Where the fin of a target aircraft rises from its tailplane, this piece fairs the starboard corner between stations 4800 and 5130 mm aft of the nose, and must meet the fairings ahead and behind it. Its outside is given by them: half-widths from the middle plane of 57, 38 and 28.5 mm at heights of 318, 344 and 372 mm over the fuselage axis. The tailplane's upper skin lies at about 318 mm, and from station 4905 aft it is open within 56 mm of the middle plane; the fin's skin begins at 352 mm and is up to 25 mm from the middle plane, and neither may be drilled; the piece sees air at Mach 0.7 and salt spray, and 20 are made a year.

This is a small, doubly curved piece that touches two other curved surfaces. At 20 a year a mould or press tool doesn't pay, so it is sintered from PA12 powder, with all its fitting faces made in one go.

The shell is 5 mm thick measured level, or about 4 mm square to its surface where it leans most, enough to stand free between the tailplane and the foot of the fin's skin.

With no holes allowed, it is bonded, with an elastic adhesive, as PA12 grows more with heat than aluminium. From 352 to 372 mm it overlaps the fin's skin by 20 mm. Towards the upper edge the wall would run into the fin, so its inside is carved there to the fin's own surface, with 0.15 mm for glue. Below that the wall draws away from the fin, to about 3 mm at 352 mm; this wedge must be filled with the adhesive too, or only a strip along the upper edge holds. The edge thins to about 3 to 4 mm, so the step in the airstream stays small. The lower edge follows the tailplane at the same distance, but gets no glue: aft of station 4905 only about its outer 1 mm lies over skin, so the fin alone carries the piece.

Each end stops 0.5 mm short of its seam, which lets the fairing behind, which is screwed on, come off without scraping; the one ahead is bonded to the fuselage.

The model, in CadQuery:

```python
"""Starboard fin fillet."""

import math
import cadquery as cq

UP = cq.Vector(0, 0, 1)
SIDES = (1, -1)  # port, starboard
BOND = 0.15  # glue line
SEAM = 0.5  # gap between neighbouring covers
RADIUS = 210
FOIL = [(0, 0), (0, 0.0042, 0.005), (0.09, 0.0235, 0.45), (0.45, 0.037, 4.2), (1, 0)]  # inside the skin, in chords
TAIL = (805, 0.655, 1.5)  # chord, sweep, skin
FIN = (800, 0.775, 1.5)
TAIL_ROOT, FIN_ROOT = 25, 60
TAIL_HEIGHT = 292
TAIL_EDGE = 5425
FIN_EDGE = 5440
TAIL_BAY = 56
PEDESTAL = [(292, 4575, 5457, 65, 0),  # height, front, back, half width, likeness to the fin
            (318, 4622, 5455, 57, 0.3), (344, 4663, 5453, 38, 0.8), (372, 4694, 5451, 28.5, 1)]
PEDESTAL_PLAN = [(0.97, 0.52, 0.17), (0.89, 0.88, 0.31), (0.77, 0.99, 0.53), (0.6, 1, 0.85), (0.42, 1, 1), (0.25, 0.88, 0.97), (0.1, 0.62, 0.77), (0.025, 0.32, 0.43)]
PEDESTAL_WALL, PEDESTAL_SEAMS = 5, (4800, 5130)


def way(a, b):
    """The direction from one corner to another."""
    return (cq.Vector(b[:2]) - cq.Vector(a[:2])).normalized()


def shifted(corners, by):
    """The open outline that runs parallel to the given one, on its left."""
    ways = [way(a, b) for a, b in zip(corners, corners[1:])]
    result = []
    for corner, a, b in zip(corners, ways[:1] + ways, ways + ways[-1:]):
        point = cq.Vector(corner[:2]) + UP.cross(a + b) * (by / (1 + a.dot(b)))
        result.append((point.x, point.y, *(r - math.copysign(1, a.cross(b).z) * by for r in corner[2:])))
    return result


def foil(s, x, gap):
    """The upper half of the section, at a place along the span."""
    root_chord, sweep, skin = s
    chord = root_chord - sweep * x
    return shifted([(chord * (u - 1), *(chord * v for v in rest)) for u, *rest in FOIL], skin + gap)


def profile(s, x, gap):
    """The whole section, at its place along the span."""
    upper = foil(s, x, gap)
    corners = [*((y, -z, *r) for y, z, *r in upper[:0:-1]), *upper[1:]]
    line = cq.Workplane("YZ", origin=(x, 0, 0)).moveTo(*corners[0][:2])
    for before, corner, after in zip(corners, corners[1:], corners[2:]):
        point, r = cq.Vector(corner[:2]), corner[2]
        a, b = way(before, corner), way(corner, after)
        half = a.getAngle(b) / 2
        start = point - a * (r * math.tan(half))
        middle = point + (b - a).normalized() * (r / math.cos(half) - r)
        end = point + b * (r * math.tan(half))
        line = line.lineTo(start.x, start.y).threePointArc((middle.x, middle.y), (end.x, end.y))
    return line.lineTo(*corners[-1][:2]).close().val()


def envelope(s, start, end, gap):
    """The solid that the surface fills between two places along the span."""
    return cq.Workplane(obj=cq.Solid.makeLoft([profile(s, x, gap) for x in (start, end)], True))


def pedestal_section(height, front, back, half, likeness, inset=0):
    front, back, half = front + 2 * inset, back - 1.5 * inset, half - inset
    flank = [(half * (plain + likeness * (slim - plain)), front + along * (back - front)) for along, plain, slim in PEDESTAL_PLAN]
    stops = [0, 0.08, 0.19, 0.31, 0.45, 0.58, 0.71, 0.83, 0.92, 1]
    edges = []
    for side in SIDES:
        points = [(0, back, height), *((side * x, y, height) for x, y in flank), (0, front, height)]
        tangents = [(side * half * (7 - 5 * likeness), 0, 0), (-side * half * 4.2, 0, 0)]
        edges.append(cq.Edge.makeSpline([cq.Vector(p) for p in points], tangents=[cq.Vector(t) for t in tangents],
                                        parameters=stops, scale=False))
    return cq.Wire.assembleEdges(edges)


def pedestal(gap):
    """The fairing that carries the tailplane through and blends into the fin."""
    outside, inside = (cq.Solid.makeLoft([pedestal_section(*row, inset) for row in PEDESTAL]) for inset in (0, PEDESTAL_WALL))
    tail = (
        envelope(TAIL, TAIL_ROOT - 5, 2 * TAIL_BAY, gap)
        .rotate((0, 0, 0), (0, 1, 0), 180)
        .translate((0, TAIL_EDGE, TAIL_HEIGHT))
    )
    fin = (
        envelope(FIN, FIN_ROOT - 5, 2 * FIN_ROOT, gap)
        .rotate((0, 0, 0), (0, 1, 0), -90)
        .translate((0, FIN_EDGE, TAIL_HEIGHT))
    )
    return cq.Workplane(obj=outside).cut(cq.Workplane(obj=inside)).cut(tail).cut(fin)


def make_starboard_fin_fillet():
    front, back = PEDESTAL_SEAMS[0] + SEAM, PEDESTAL_SEAMS[1] - SEAM
    bay = (
        cq.Workplane("XY", origin=(-RADIUS, front, TAIL_HEIGHT))
        .box(RADIUS, back - front, 2 * RADIUS - TAIL_HEIGHT, centered=False)
    )
    return pedestal(BOND).intersect(bay)


result = make_starboard_fin_fillet()
```
